A suction fan draws air out of a robot's dirty-water tank. If the tank overfills, a floating ball must shut off that air before water reaches the fan. Design the duct between ball and air shaft.

Datum: the ball's vertical axis, and the level of the air shaft's open top; x points toward the shaft, in mm.
- The ball is 32 in diameter, weighs 5 g and rises in guides with 1.6 of play.
- The shaft's mouth is open upward, from x 21 to x 50 and 52 wide inside. A foam filter fills it from 4 below the top.
- All the fan's air must pass over the ball.
- A flat sheet, 2 thick, pressed in by hand, closes the duct from above.
- Height over the mouth: 12. The shaft's wall at x 50 is the tank's own and goes on up; from 6.5 over the mouth, the seal of the tank's cover stands in to x 49.5. An inner wall of the tank stands at x −33.
- Suction: up to 6 kPa.
- Staff pull it off to rinse it.
- 3,000 a year.

One soft piece can be plug, duct and valve seat together, so it is moulded in TPE and needs no separate seals.

Its plug goes 4 mm into the shaft's mouth and is 0.2 mm larger on each side, which seals it and still lets a hand pull it out. From there a flat duct, 11.5 mm high, reaches over the ball. Floor and walls are 2.5 mm thick. A shallow step round the top grips the closing sheet.

A 22 mm hole lies on the ball's axis. The 32 mm ball closes it, and the soft edge settles round the ball. The hole has 380 mm², and the duct's inside, 52 × 7 mm, has 364 mm², so neither throttles the other much.

At 6 kPa the shut ball is held with 380 × 0.006 = 2.3 N. It stays shut as long as the fan runs, and drops when the fan stops and the water has gone down.

The part in CadQuery (millimetres):

```python
"""Float seat. It is plugged into the air shaft's mouth, and takes all the fan's air through a hole over the ball.

Here the ball's axis stands at x = 49, y = 0, and the shaft's open top at z = 288. SNORKEL means the air shaft.
"""

import cadquery as cq

TANK_WALL = 3
DIRTY_X1 = 102
SNORKEL_X = 70
SNORKEL_Y = 26
SNORKEL_Z = 288
FLOAT_X = 49
FLOAT_SEAT_D = 22
DUCT_X0, DUCT_X1, DUCT_Z, DUCT_WALL, DUCT_PLUG, DUCT_LID_T = 31, 97.5, 299.5, 2.5, 4, 2


def rounded(u0, u1, v0, v1, r):
    return (
        cq.Sketch()
        .push([((u0 + u1) / 2, (v0 + v1) / 2)])
        .rect(u1 - u0, v1 - v0)
        .reset()
        .vertices()
        .fillet(r)
    )


def down_z(plan, z0, z1, draft):
    """The plan, symmetric about y = 0, extruded from z0 down to z1; it narrows on the way by the draft."""
    top = cq.Plane(origin=(0, 0, z0), xDir=(1, 0, 0), normal=(0, 0, -1))
    return cq.Workplane(top).placeSketch(plan).extrude(z0 - z1, taper=draft)


def duct_plan(inset):
    return rounded(DUCT_X0 + inset, DUCT_X1 - inset, inset - SNORKEL_Y - DUCT_WALL, SNORKEL_Y + DUCT_WALL - inset, 5 - inset)


def snorkel_plan(inset):
    return rounded(SNORKEL_X + inset, DIRTY_X1 - TANK_WALL - inset, inset - SNORKEL_Y, SNORKEL_Y - inset, 0.6)


floor = SNORKEL_Z + DUCT_WALL
ball_hole = cq.Workplane("XY", origin=(FLOAT_X, 0, SNORKEL_Z)).circle(FLOAT_SEAT_D / 2).extrude(DUCT_WALL)

duct = (
    down_z(duct_plan(0), DUCT_Z, SNORKEL_Z, 0.55)
    .union(down_z(snorkel_plan(-0.2), floor, SNORKEL_Z - DUCT_PLUG, 0.55))
    .cut(down_z(duct_plan(DUCT_WALL), DUCT_Z, floor, 1))
    .cut(down_z(duct_plan(1.3), DUCT_Z, DUCT_Z - DUCT_LID_T, 1))
    .cut(down_z(snorkel_plan(4.5), floor, SNORKEL_Z - DUCT_PLUG, 1))
    .cut(ball_hole)
)

result = duct
```
